- Two of these carry the cargo bin of a delivery robot on its sheet-metal deck, one under each side of the floor.
- Datum: the middle one of three bin screws in a row.
- The screws stand on the deck in sleeves, 8 mm in diameter, at -205, 0 and 205 mm. Under each head a rubber cushion, 25 mm in diameter, presses the bin's floor down with about 0.4 kN.
- Screw heads up to 2.8 mm high stand on the deck around the part. The nearest row begins 30 mm to one side of the datum line.
- The bin's HDPE floor ends 252 mm behind the datum, with a 12 mm radius along that edge. It creeps along by a few millimetres as it shrinks in the cold.
- Load: about 3 kN on each when the robot drops off a kerb.
- Wet at times, -20 to 40 °C; 400 a year.

The pad's first task is height. The bin's floor must clear heads of 2.8 mm, so the pad is 3 mm thick.

It is a plain strip of ABS sheet, routed, and bonded to the deck so that it stays put while the bin's floor slides over it. It isn't to be laser-cut: ABS melts and burns under the beam, and gives off hydrogen cyanide.

At 480 mm it ends 240 mm behind the middle screw, exactly where the flat floor gives way to its edge radius. The 40 mm width keeps it 10 mm away from the nearest heads. Over that area 3 kN is only 0.16 MPa, and the cushions add about 1 MPa close round the screws, so neither plastic is marked.

The three holes are 8.5 mm, 0.5 mm over the sleeves. The sleeves pass through and stand on the metal, so however hard the screws are tightened, the pad feels only the cushions' 0.4 kN at each.

CAD program (build123d, mm):

```python
"""Bin pad."""

from build123d import *

SHEET = 2.5  # thickness of the deck's sheet; here only the default depth of holes


def both(points):
    """Points and their mirror images across the centre line."""
    return [(x, side * y) for x, y in points for side in (-1, 1)]


PAD_T, PAD_W, PAD_L = 3, 40, 480
BIN_SCREWS = both([(x, 98) for x in (-70, 135, 340)])
BIN_SLEEVE_D = 8
HEAD = (Align.CENTER, Align.CENTER, Align.MAX)


def holes(plane, points, d, depth=SHEET):
    """Round holes that go from the plane into the piece."""
    with Locations(*[plane * Pos(*p) for p in points]):
        Cylinder(d / 2, depth, align=HEAD, mode=Mode.SUBTRACT)


def level(z):
    return Plane.XY.offset(z)


with BuildPart() as pad:
    with BuildSketch():
        RectangleRounded(PAD_L, PAD_W, 6)
    extrude(amount=PAD_T)
    holes(level(PAD_T), [(x - BIN_SCREWS[2][0], 0) for x, _ in BIN_SCREWS[::2]], BIN_SLEEVE_D + 0.5, PAD_T)

result = pad.part
```
